Two insulating shutter blades cover the live terminals when a breaker is drawn out, and one tension spring pulls them together. Please design the post that takes the spring's hook. There's one on each blade, 1,200 a year, and I want a single part for both.

Datum is the blade's rear face, measured forward. The blade is 2 mm laminate with a 6 mm hole. The hook's wire is 1 mm thick. Because the blades run in two planes, its middle stands 8.6 forward on one blade and 10.8 on the other. The pull is across the post, 6 N shut and 24 N open. Behind the blade the post's end runs in a slot 12 high; in front, the other blade leaves a gap 16 high. The post must not work loose or let the hook slip off.

One part suits both blades if its neck is long enough for either hook. The wire covers 8.1 to 9.1 on one blade and 10.3 to 11.3 on the other, so the neck runs from 7.8 to 11.6, with a 5 mm head in front that keeps the hook on.

The neck is 2.8 thick. With 24 N acting 3 mm from its root it sees 72 N mm, about 33 MPa, which S355 hardly notices. Behind it a 10 mm shoulder spreads the tilting load over the soft laminate and still passes the 16 mm gap.

The 6 mm spigot goes through the blade and is spun over to a head 8.5 across and 0.8 high. That can't unscrew, and it runs free in the 12 mm slot. The post is turned in one holding and zinc plated before it is set.

CAD program (OpenSCAD, mm):

```openscad
// Shutter post. Its neck is long enough to take the spring's hook on either blade.

$fn = 96;

PLAY = 0.06;
END_PLAY = 0.2;
MASK_Y = 381;
SHUTTER_T = 2;
SHUTTER_Y = [MASK_Y - END_PLAY, MASK_Y - SHUTTER_T - 2 * END_PLAY];  // the blades' rear faces
SHUTTER_SPIGOT_D = 6;
SHUTTER_SPRING_Y = 370;
POST_NECK = 2.8;

as_set = true;

near = SHUTTER_Y[1] - SHUTTER_SPRING_Y - 0.8;
far = SHUTTER_Y[0] - SHUTTER_SPRING_Y + 0.8;

// A round piece along z from 0, in steps [diameter, up to z], with a chamfer at the top.
module turned(steps, lead) {
    last = steps[len(steps) - 1];
    points = [
        for (i = [0 : len(steps) - 1])
            each [
                [steps[i][0] / 2, i == 0 ? 0 : steps[i - 1][1]],
                [steps[i][0] / 2, steps[i][1] - (i == len(steps) - 1 ? lead : 0)]
            ]
    ];
    rotate_extrude()
        polygon(concat([[0, 0]], points, [[last[0] / 2 - lead, last[1]], [0, last[1]]]));
}

// The end of a shank below z = 0: spun over to a head, or, before that, as long as the head's metal takes.
module rivet_end(d, head, high, as_set) {
    length = as_set ? high : round(high * pow(head / d, 2) * 10) / 10;
    translate([0, 0, -length])
        cylinder(d = as_set ? head : d, h = length);
}

// A turned stud whose spigot is spun over in a hole of size d, in a plate from z = 0 to grip.
module stud(d, grip, steps, as_set) {
    union() {
        turned(concat([[d - PLAY, grip]], steps), lead = 0.4);
        rivet_end(d - PLAY, d + 2.5, 0.8, as_set);
    }
}

stud(
    SHUTTER_SPIGOT_D, SHUTTER_T,
    [[10, near - 2], [5, near], [POST_NECK, far], [5, far + 1.5]],
    as_set = as_set
);
```
